The press may close only when the robot's arm is outside it. An inductive switch on the moving carriage tells this by looking down at a target on the beam; please design the target.

Measure x along the beam from its zero mark. The switch is 12 mm across and senses within 4 mm. Its face passes 8.5 mm above the beam, on one straight line, from x = 130 to 1630. It must switch on at about x = 730 and stay on up to the end, and for 10 mm of overrun. A pinion also passes over this strip, 11 mm above the beam. Keep within 14 mm of the switch's line on either side: beyond that, on one side, the carriage's limit switch passes at the same height, and it must not see the target.

The beam's top wall is 8 mm steel and may be drilled and tapped. The carriage passes at 1.6 m/s without touching. There is oil mist in the air. One per robot, 400 a year.

An inductive switch reads steel best, so the target is S235 flat bar, 16 x 6 mm. Stock comes in that section, so only sawing, drilling and countersinking remain, and zinc plating keeps rust off.

The 6 mm thickness leaves 2.5 mm to the switch, inside its 4 mm range, and 5 mm to the pinion. The width covers the 12 mm face with 2 mm to spare on each side. At 920 mm long, the bar runs from x = 730 to 1650, so it still covers the whole face at 10 mm of overrun.

Four M4 countersunk screws at 290 mm pitch hold it down. Their heads must be sunk: a button head 2.2 mm high would leave only 0.3 mm under the switch.

CAD program (FreeCAD, mm):

```python
"""Zone bar. Its origin is the middle of its underside, which lies on the beam at x = 1190, under the switch's line."""

import FreeCAD as App
import Part
from FreeCAD import Vector

FLAG_W = 16
FLAG_T = 6
ZONE_BAR_X = (730, 1650)
THREADS = {3: (0.5, 3.4, 6.5, 2.5), 4: (0.7, 4.5, 8, 3), 5: (0.8, 5.5, 10, 4), 6: (1, 6.6, 11, 5), 8: (1.25, 9, 15, 6), 12: (1.75, 13.5, 20, 10)}
FLAT_HEADS = {3: (6.72, 2), 4: (8.96, 2.5), 5: (11.2, 3), 6: (13.44, 4)}


def size(span):
    return abs(span[1] - span[0])


ZONE_HOLES = [Vector(k * 290, 0, FLAG_T) for k in (-1.5, -0.5, 0.5, 1.5)]


def flag_holes(points, d=4):
    down = Vector(0, 0, -1)
    head_r = FLAT_HEADS[d][0] / 2
    tools = []
    for p in points:
        tools.append(Part.makeCylinder(THREADS[d][1] / 2, FLAG_T, p, down))
        # 90 degree countersink: as deep as its radius
        tools.append(Part.makeCone(head_r, 0, head_r, p, down))
    return tools


length = size(ZONE_BAR_X)
bar = Part.makeBox(length, FLAG_W, FLAG_T, Vector(-length / 2, -FLAG_W / 2, 0))
for tool in flag_holes(ZONE_HOLES):
    bar = bar.cut(tool)

result = bar.removeSplitter()
Part.show(result)
```
